A gripper weighs its load: a lower frame hangs on load cells from an upper tube. This part closes the tube's end and ties those pieces together. Datum: the tube's axis.

- Tube: 100 mm square, 8 mm wall.
- Load cell seat: welded to the outer face, 100 mm wide, from 39 to 67 mm below the axis. It carries 3 kN about 126 mm out, 12 kN in an overload.
- Two stay rods bolt to the outer face with M12 screws, 25 mm to one side, 92 mm below and 32 mm above the axis. The screws reach 19 mm in.
- The cell's cable stub, 12 mm thick, enters 23 mm below the axis.
- The lower tube's top lies 115 mm below the axis. If the gripper lands, it may rise 2 to 4 mm, then must meet this part.
- 24 a year.

Five neighbours meet at this tube end, so one thick plate serves them all: S235, 25 mm, laser cut to 110 x 167 mm. The thickness gives the 19 mm of stay screw a full thread without nuts inside a closed tube.

The plate stands 5 mm proud of the tube at the top and both sides, which leaves a ledge for the weld. Downward it reaches 112 mm below the axis, 3 mm above the lower tube. That edge is the landing stop.

An overload bends the plate with up to 12 kN x 126 mm; at the cable hole, 90 x 25²/6 = 9,375 mm³ keeps the stress at 161 MPa. A 20 mm hole clears the cable stub by 4 mm all round. Holes and M12 threads are made after welding, because the stays and the cell must line up; then the frame is painted.

The model, in CadQuery:

```python
"""Upper tube cap. Carries the cell's seat and anchors two stay rods. x runs across the gripper, and y is the height in the whole machine, where the tube's axis lies at y = 844; z runs outward from the tube's end."""

import cadquery as cq

RAM_FOOT_Z = 975
PILOT = 2
RING_H = 55
RING_TOP = RAM_FOOT_Z + PILOT
TABLE_T = 30
TABLE_Z = RING_TOP - RING_H + PILOT - TABLE_T
UPPER = 100
LOWER = 90
TUBE_GAP = 65
UPPER_Z = TABLE_Z - UPPER
LOWER_Z = UPPER_Z - TUBE_GAP - LOWER
END_T, END_RIM, LIFT_GAP = 25, 5, 3  # the plates on the tubes' ends
END_TOP = TABLE_Z + END_RIM
END_BOTTOM = LOWER_Z + LOWER + LIFT_GAP
CELL = 32
CELL_Z = 805
CELL_CABLE_HOLE = 20
STAY_Y = -25
STAY_Z = (752, 876)

result = (
    cq.Workplane("XY")
    .box(UPPER + 2 * END_RIM, END_TOP - END_BOTTOM, END_T, centered=(True, False, False))
    .translate((0, END_BOTTOM, 0))
    .pushPoints([(STAY_Y, z) for z in STAY_Z])
    .circle(12 / 2)
    .cutBlind(END_T)
    .pushPoints([(0, CELL_Z + CELL / 2)])
    .circle(CELL_CABLE_HOLE / 2)
    .cutBlind(END_T)
)
```
